- Cross shaft of a lift for 600 kg. Two levers near its middle turn it through 60°, and two cranks near its ends raise the load.
- Datum: the shaft's middle; positions hold for both sides.
- Levers: 37 to 57 mm out, bore 30.03.
- Ball bearings 6006 (30 × 55 × 13): 77 to 90 mm.
- Cranks: 110 to 130 mm, bore 30.03. Loose sleeves fill the spaces between.
- The row on each side is closed by shims of about 1 mm and must keep 0.1 to 0.3 mm of play.
- Worst load, with the payload to one side: 230 N m from lever to crank, and 2.6 kN upon a roller 137.5 mm out.
- Ends must stay within ±145 mm.
- Indoor use, 800 a year.

Levers and cranks slide on from both ends, so the shaft needs a stop in the middle and a clip at each end. A 38 mm collar, 74 mm long, sets the levers' inner faces. DIN 471 grooves outside the shims close the rows. Overall it is 271.4 mm long.

Each lever and crank gets two opposite keys, 8 mm wide and 4 mm deep in the shaft, to halve the pressure on the key flanks. That leaves a 22 mm core, and 230 N m through the core alone gives 110 MPa. At the bearing the roller's load bends the full 30 mm section with 2.6 kN × 54 mm = 140 N m, or 53 MPa. Quenched and tempered 42CrMo4 carries both with a wide margin.

It is turned from bar, keyseated, then ground between centres, since the bearing seats need 30.01 mm within a few microns.

The part in build123d (millimetres):

```python
"""Front shaft."""

from build123d import *

PIVOT_D = 30
PIN_SEAT = PIVOT_D + 0.04
SHAFT_D = 30
COLLAR_D = 38
LINK_T = 20
SLEEVE_L = 20
KEY_W = 8
KEY_DEEP = 4
SHAFT_SEAT = SHAFT_D + 0.01
LEVER_X = 37
BEARING_X = LEVER_X + LINK_T + SLEEVE_L
CRANK_X = BEARING_X + 13 + SLEEVE_L
SHIM_T = 1  # chosen at assembly from 0.1 to 2, so that the stack on each end of a shaft keeps 0.1 to 0.3 of play
UP = (Align.CENTER, Align.CENTER, Align.MIN)
CUT = Mode.SUBTRACT
X, Y, Z = Vector(1, 0, 0), Vector(0, 1, 0), Vector(0, 0, 1)


def disc(d, z0, z1, mode=Mode.ADD):
    with Locations((0, 0, min(z0, z1))):
        Cylinder(d / 2, abs(z1 - z0), align=UP, mode=mode)


def slab(x0, x1, y0, y1, z0, z1, mode=Mode.ADD):
    with Locations(((x0 + x1) / 2, (y0 + y1) / 2, (z0 + z1) / 2)):
        Box(abs(x1 - x0), abs(y1 - y0), abs(z1 - z0), mode=mode)


def holes(places, d, z0, z1):
    with Locations(*places):
        disc(d, z0, z1, CUT)


def outline(points, radii=0):
    """A sketch through corners, rounded all alike or each by its own radius."""
    radii = radii if isinstance(radii, list) else [radii] * len(points)
    area = sum(a[0] * b[1] - b[0] * a[1] for a, b in zip(points, points[1:] + points[:1]))
    with BuildSketch() as sketch:
        Polygon(*(points if area > 0 else points[::-1]), align=None)
        for point, r in zip(points, radii):
            if r:
                fillet(sketch.vertices().sort_by_distance((*point, 0))[0], r)
    return sketch.sketch


def lathe_section(outside, inside=None, edge=0.5):
    """Half a section from steps (diameter, from z, to z), with a lead-in chamfer on each standing edge."""
    bore = inside or [(0, outside[0][1], outside[-1][2])]
    corners = [(d / 2, z) for d, *zs in outside for z in zs] + [(d / 2, z) for d, *zs in bore for z in zs][::-1]
    points = []
    for before, corner, after in zip(corners[-1:] + corners[:-1], corners, corners[1:] + corners[:1]):
        a, b = Vector(*before) - Vector(*corner), Vector(*after) - Vector(*corner)
        standing = edge and corner[0] > 0 and a.cross(b).Z < 0 and min(a.length, b.length) >= 2 * edge + 1
        points += [tuple(Vector(*corner) + way.normalized() * edge)[:2] for way in (a, b)] if standing else [corner]
    return Plane.XZ * outline(points)


def at(x, y, z, axis=Z, across=None):
    """A place whose z points along axis, and whose x points across."""
    return Location(Plane((x, y, z), x_dir=across or (Y if abs(axis.X) > 0.99 else X), z_dir=axis))


def clipped_shaft(half, d, collar=0, seat=0):
    """A shaft about z = 0 with a DIN 471 groove outside half at each end, and either a collar of that half length or a press seat of that length at its upper end."""
    steps = [(d, collar, half), (28.6, half, half + 1.6), (d, half + 1.6, half + 4.5)]
    middle = [(COLLAR_D, -collar, collar)] if collar else [(d, -half, half - seat), (PIN_SEAT, half - seat, half)] if seat else [(d, -half, half)]
    steps = steps[not collar:]
    return lathe_section([*((size, -b, -a) for size, a, b in reversed(steps)), *middle, *steps])


def keyseat(z, d, w, length, deep):
    """A seat for a DIN 6885 key on the +y side of a shaft along z."""
    with Locations(at(0, d / 2 - deep, z, Y, Z)):
        slab((w - length) / 2, (length - w) / 2, -w / 2, w / 2, 0, d, CUT)
        holes([((w - length) / 2, 0), ((length - w) / 2, 0)], w, 0, d)


collar = LEVER_X
seats = (LEVER_X, CRANK_X)

with BuildPart() as shaft:
    revolve(clipped_shaft(CRANK_X + LINK_T + SHIM_T + 0.2, SHAFT_SEAT, collar), Axis.Z)
    for z in seats:
        for s in (1, -1):
            with PolarLocations(0, 2):
                keyseat(s * (z + LINK_T / 2), SHAFT_D, KEY_W, LINK_T + KEY_W, KEY_DEEP)

result = shaft.part
```
